A forklift's mast is tilted by two hydraulic cylinders, and this piece holds the body end of one of them to the front face of an upright steel bulkhead, 30 mm thick. Measured from that face, the cylinder's pivot axis lies level across the truck, 45 mm in front. The cylinder's eye is 60 mm in diameter and pushes and pulls square to the bulkhead. The pivot pin comes with a plain spigot, 31.8 mm in diameter and 24 long, behind a 42 mm flange; the flange's seat is 17 mm from the middle of the eye. At the relief pressure of 19 MPa the 70 mm bore pushes with 73 kN. The truck works indoors, and 200 pieces are needed a year.

The force passes beside the piece, so sideways bending governs. I use one S355 plate, 30 mm thick, flame-cut and welded edge-on to the bulkhead. The eye's middle is 32 mm from the plate's middle, which gives 73 kN x 32 = 2.34 kN m. Just behind the hole the plate is 95 mm high: 163 MPa of bending and 25 of direct stress, 188 together, against a yield of 345 at this thickness. Toward the bulkhead it widens to 110 mm, which lengthens the weld where it is loaded most. A pull also loads the section through the hole, where only 55.5 mm of height are left. The cylinder's 32 mm rod cuts the pull to 58 kN, which gives 223 MPa of bending and 35 of direct stress there: 258 together, the highest in the plate and still under the yield.

The hole is 32 mm, right through, and drilled, since a flame-cut one would not hold the 0.2 mm of play round the spigot. The spigot stops 6 mm short of the far side, and that recess takes a weld. In front of the hole 19 mm of plate remain, with corners rounded to 25.

CAD program (OpenSCAD, mm):

```openscad
// Tilt lug, drawn lying flat: x runs back to the bulkhead's front face at x = 440, y is the height, with the pivot axis at x = 395, y = 1110, and z runs through the plate's thickness.

$fn = 96;

BULKHEAD_X = 440;
BRACKET_T = 30;
TILT_Z = 1110;
TILT_BASE_X = 395;
TILT_HOLE = 32;

root_half = 55;    // half height at the bulkhead
nose_half = 35;    // half height at the nose, before rounding
nose_x = TILT_BASE_X - 35;
nose_r = 25;

taper = atan2(root_half - nose_half, BULKHEAD_X - nose_x);
// Height of each rounding's centre above or below the pivot
nose_y = nose_half - nose_r * tan((90 - taper) / 2);

eps = 0.01;

module outline() {
    hull() {
        polygon([
            [BULKHEAD_X, TILT_Z - root_half],
            [BULKHEAD_X, TILT_Z + root_half],
            [TILT_BASE_X, TILT_Z]
        ]);
        for (side = [-1, 1])
            translate([nose_x + nose_r, TILT_Z + side * nose_y])
                circle(r = nose_r);
    }
}

difference() {
    linear_extrude(height = BRACKET_T)
        outline();
    translate([TILT_BASE_X, TILT_Z, -eps])
        cylinder(d = TILT_HOLE, h = BRACKET_T + 2 * eps);
}
```
